- Needed: 120 a year, two in each battery-powered pipe crawler. The shaft carries a frameless motor's rotor and drives the gears of one flank.
- Datum: the hull's centre plane; the driven flank is positive.
- Rotor: bore 15 mm, from -10 to 10, slid on from the negative end and bonded.
- Ball bearings 5 x 11 x 5 at -27.5 to -22.5 and at 22.5 to 27.5.
- Driven gears: two, 41 teeth, module 1, teeth shifted in by 0.6, face 16 to 21, axes 29.5 mm away on opposite sides. The motor turns 2.28 times for each of their turns.
- An idler for the other flank runs free on this shaft, on a bearing 5 x 11 x 5 at -21 to -16. It can press sideways with 147 N.
- A spacer ring 5 x 7 x 1.5 lies on the shaft at -22.5 to -21, between the idler's bearing and the end bearing.
- Torque up to 0.66 N m, at about 980 rpm, in a dry, sealed hull.

Pinion and shaft are one piece, because a separate pinion would need its own fixing in 5 mm of width. The ratio of 2.28 on 41 teeth gives 18 teeth. They are shifted out by 0.6 to match the gears, which also thickens their roots.

I turn the shaft from 16MnCr5, hob the teeth, harden them and grind the journals.

The rotor's seat is 14.96 mm, leaving a glue gap, and a 16.6 mm shoulder at 10 stops the rotor. The seat runs on to -15.7, where a small 6.8 mm shoulder meets only the inner ring of the idler's bearing.

The 5 mm journal beside the idler is the weak place. The near bearing takes 128 N, 6.5 mm from the load, so 0.83 N m and about 68 MPa. At the pinion's end a step leaves 0.15 mm of float, so the two bearings aren't jammed against each other.

The model, in build123d:

```python
"""Motor shaft."""

import math
from build123d import *

LEAD_IN = 0.3
END_FLOAT = 0.15  # of each shaft between its two bearings
GEAR_OUT = (16, 21)
MODULE = 1
BACKLASH = 0.08
MOTOR_TEETH = 18
MOTOR_SHIFT = 0.6
STACK = 20
ROTOR_BORE = 15
SHAFT_END, ROTOR_SEAT = 27.5, ROTOR_BORE - 0.04


def polar(radius, angle):
    return radius * math.cos(math.radians(angle)), radius * math.sin(math.radians(angle))


def level(z):
    return Plane.XY.offset(z)


def half_section(*corners):
    """The half section of a turned piece from corners (r, z); a third number chamfers that corner."""
    points = []
    for before, corner, after in zip(corners[-1:] + corners[:-1], corners, corners[1:] + corners[:1]):
        here = Vector(corner[:2])
        points += [here + (Vector(other[:2]) - here).normalized() * corner[2] for other in (before, after)] if len(corner) > 2 else [here]
    return Plane.XZ * Face(Wire.make_polygon(points))


def tip_radius(teeth, module=MODULE, shift=0.0):
    return module * (teeth / 2 + 1 + shift)


def cut_teeth(teeth, z0, z1, module=MODULE, shift=0.0, backlash=BACKLASH):
    """Cuts the gaps of a 20 degree involute spur gear; a tooth stands on +X."""
    pressure = math.radians(20)
    pitch_r = module * teeth / 2
    base, root, tip = pitch_r * math.cos(pressure), pitch_r - module * (1.25 - shift), tip_radius(teeth, module, shift) + 0.05
    thickness = module * (math.pi / 2 + 2 * shift * math.tan(pressure)) - backlash

    def flank(r, side):
        roll = math.acos(min(base / r, 1))
        half = thickness / 2 / pitch_r + math.tan(pressure) - pressure - math.tan(roll) + roll
        return Vector(polar(r, side * (180 / teeth - math.degrees(half))))

    start = max(base, root + 0.1 * module)
    edges = [Edge.make_line(flank(root, -1), flank(root, 1)), Edge.make_three_point_arc(flank(tip, -1), (tip + 0.2, 0), flank(tip, 1))]
    for side in (-1, 1):
        edges += [Edge.make_line(flank(root, side), flank(start, side)), Edge.make_three_point_arc(*(flank(r, side) for r in (start, 0.6 * start + 0.4 * tip, tip)))]
    gap = Solid.extrude(level(z0) * Face(Wire(edges)), (0, 0, z1 - z0))
    with PolarLocations(0, teeth, start_angle=180 / teeth):
        add(gap, mode=Mode.SUBTRACT)


tip, seat, (z0, z1) = tip_radius(MOTOR_TEETH, shift=MOTOR_SHIFT), ROTOR_SEAT / 2, GEAR_OUT
with BuildPart() as part:
    revolve(half_section(
        (0, -SHAFT_END), (2.5, -SHAFT_END, LEAD_IN), (2.5, -z0), (3.4, -z0), (3.4, 0.3 - z0), (seat, 0.3 - z0, 0.5), (seat, STACK / 2), (8.3, STACK / 2), (8.3, z0),
        (tip, z0), (tip, z1), (3.4, z1), (3.4, SHAFT_END - 5 - END_FLOAT), (2.5, SHAFT_END - 5 - END_FLOAT), (2.5, SHAFT_END, LEAD_IN), (0, SHAFT_END)), Axis.Z)
    cut_teeth(MOTOR_TEETH, z0, z1, shift=MOTOR_SHIFT)

result = part.part
```
